Two cameras ride on the ends of a robot's tilt shaft, one each side, and each needs a weatherproof case. The same part should fit both sides: 200 a year.

Datum: the case's middle; x outward from the shaft, y along the view, z up; mm.

- Shaft: 25 across, with its end at x -45 and an O-ring in its chamfer. M3 threads on radius 9 at 45° and every 90°; a 3 dowel 9 above the centre; a cable through its 10 bore. The head's cheek is at x -51.
- Camera: block 50 wide and up to 96 long, lens on the case's axis. It stands on a 20 high seat and is held from below by M3 screws at y ±25, tightened after aiming.
- Window bezel in front, cover behind: M3 on 82 × 92, with 1.2 gaskets, at y ±80.
- Sunshade above: M3 at y ±50.
- Load: a 230 N push inward along the shaft, or 60 N from a hand in any other direction.
- Rain and sun, IP54.

The case is the same section from end to end, open at both ends. That suits an extrusion: 200 pieces of 160 mm use about 32 m a year, and a die costs little beside a mould. 6063 extrudes with thin walls and crisp detail.

The section is 96 × 106 mm with 2.5 mm walls. It carries what the neighbours need. Solid corners take the end screws' threads. An 8 mm pad faces the shaft. A 12 mm wide rib on top, 3 mm high, gives the sunshade's screws enough metal and holds the shade off the roof, so air passes.

The pad has a 25.1 mm recess, 3 mm deep, which centres the case on the shaft and squeezes the O-ring. Four bolts hold it, and the dowel hole keeps both cameras level. The 230 N push goes through the walls and the pad into the shaft. A 60 N pull on the outer face, 93 mm from the shaft's end, is only 5.6 N m.

A 25 mm hole in the outer wall lets a key reach the bolts and is plugged afterwards. The holes are symmetrical front to back, so turning the case round makes the other side's.

CAD program (FreeCAD, mm):

```python
"""Pod."""

import math
import FreeCAD as App
import Part
from FreeCAD import Vector

PITCH = {3: 0.5, 4: 0.7, 5: 0.8, 6: 1, 8: 1.25, 10: 1.5, 12: 1.75}
TAP_DRILL = {3: 2.5, 4: 3.3, 5: 4.2, 6: 5, 8: 6.8, 10: 8.5}
CLEAR = {3: 3.4, 4: 4.5, 5: 5.5, 6: 6.6, 8: 9, 10: 11}
DOWEL_PLAY = 0.02
SHAFT_D = 25
SHAFT_BORE = 10
POD = (96, 106)
POD_R = 9
POD_HALF = 80
POD_WALL = 2.5
POD_PORT, POD_PAD, POD_RIB, POD_RECESS = (82, 92), (8, 36), (12, 3), 3
POD_BOLT_R = 9
POD_ACCESS = 25
CAMERA_SCREW_Y = 25
POD_DOWEL = (3, 10)
HOOD_SCREW_Y = 50


def ring_of(radius, count, start=0):
    return [(radius * math.cos(a), radius * math.sin(a)) for a in (math.radians(start + k * 360 / count) for k in range(count))]


def grid_of(across, along, middle=(0, 0)):
    """The corners of a rectangle; its two ends, if one side is 0."""
    return sorted({(middle[0] + i * across / 2, middle[1] + j * along / 2) for i in (-1, 1) for j in (-1, 1)})


def cylinders(points, d, depth, direction):
    return [Part.makeCylinder(d / 2, depth, p, direction) for p in points]


def at_x(x, points):
    return [Vector(x, y, z) for y, z in points]


def at_y(y, points):
    return [Vector(x, y, z) for x, z in points]


def at_z(z, points):
    return [Vector(x, y, z) for x, y in points]


def drill_depth(m, depth):
    return depth + 3 * PITCH[m]


def tapped(points, m, depth, direction):
    """Blind tapped holes that go in along the direction."""
    return cylinders(points, m, depth, direction) + cylinders(points, TAP_DRILL[m], drill_depth(m, depth), direction)


FORWARD = Vector(0, -1, 0)
LEFT = Vector(1, 0, 0)
UP = Vector(0, 0, 1)
POD_PORTS, POD_BOLTS = grid_of(*POD_PORT), ring_of(POD_BOLT_R, 4, 45)
CAMERA_SCREWS, HOOD_SCREWS, POD_TAP_DEPTH, HOOD_TAP_DEPTH = grid_of(0, 2 * CAMERA_SCREW_Y), grid_of(0, 2 * HOOD_SCREW_Y), 10, 5
POD_TOP, POD_SEAT_D = POD[1] / 2 + POD_RIB[1], SHAFT_D + 0.1


def bar(width, height, x=0, z=0):
    """A box over the pod's full length, centred on (x, z)."""
    return Part.makeBox(width, 2 * POD_HALF, height, Vector(x - width / 2, -POD_HALF, z - height / 2))


def rounded_bar(width, height, radius):
    box = bar(width, height)
    return box.makeFillet(radius, [e for e in box.Edges if abs(e.CenterOfMass.y) < 1e-6])


def pod_extrusion():
    """The extrusion: solid corners for the screws, a pad for the tilt shaft and a rib for the hood."""
    tube = rounded_bar(*POD, POD_R).cut(
        rounded_bar(POD[0] - 2 * POD_WALL, POD[1] - 2 * POD_WALL, POD_R - POD_WALL))
    corners = []
    for x, z in POD_PORTS:
        # the axis direction puts each cylinder's seam inside the side wall
        side = 1 if x > 0 else -1
        corners.append(Part.makeCylinder(5, 2 * POD_HALF, Vector(x, -side * POD_HALF, z), Vector(0, side, 0)))
    pad = bar(*POD_PAD, x=(POD_PAD[0] - POD[0]) / 2)
    rib = bar(POD_RIB[0], 2 * POD_RIB[1] + 2, z=POD[1] / 2 - 1)
    return tube.multiFuse(corners + [pad, rib]).removeSplitter()


inner = -POD[0] / 2
holes = tapped(at_y(-POD_HALF, POD_PORTS), 3, POD_TAP_DEPTH, -FORWARD)
holes += tapped(at_y(POD_HALF, POD_PORTS), 3, POD_TAP_DEPTH, FORWARD)
holes += cylinders(at_x(inner, [(0, 0)]), POD_SEAT_D, POD_RECESS, LEFT)
holes += cylinders(at_x(inner, [(0, 0)]), SHAFT_BORE, POD_PAD[0], LEFT)
holes += cylinders(at_x(inner, POD_BOLTS), CLEAR[3], POD_PAD[0], LEFT)
holes += cylinders(at_x(inner, [(0, POD_BOLT_R)]), POD_DOWEL[0] + DOWEL_PLAY, POD_PAD[0], LEFT)
holes += cylinders(at_x(POD[0] / 2, [(0, 0)]), POD_ACCESS, POD_WALL, -LEFT)
holes += cylinders(at_z(-POD[1] / 2, CAMERA_SCREWS), CLEAR[3], POD_WALL, UP)
holes += tapped(at_z(POD_TOP, HOOD_SCREWS), 3, HOOD_TAP_DEPTH, -UP)

pod = pod_extrusion()
for hole in holes:
    pod = pod.cut(hole)

result = pod.removeSplitter()
Part.show(result)
```
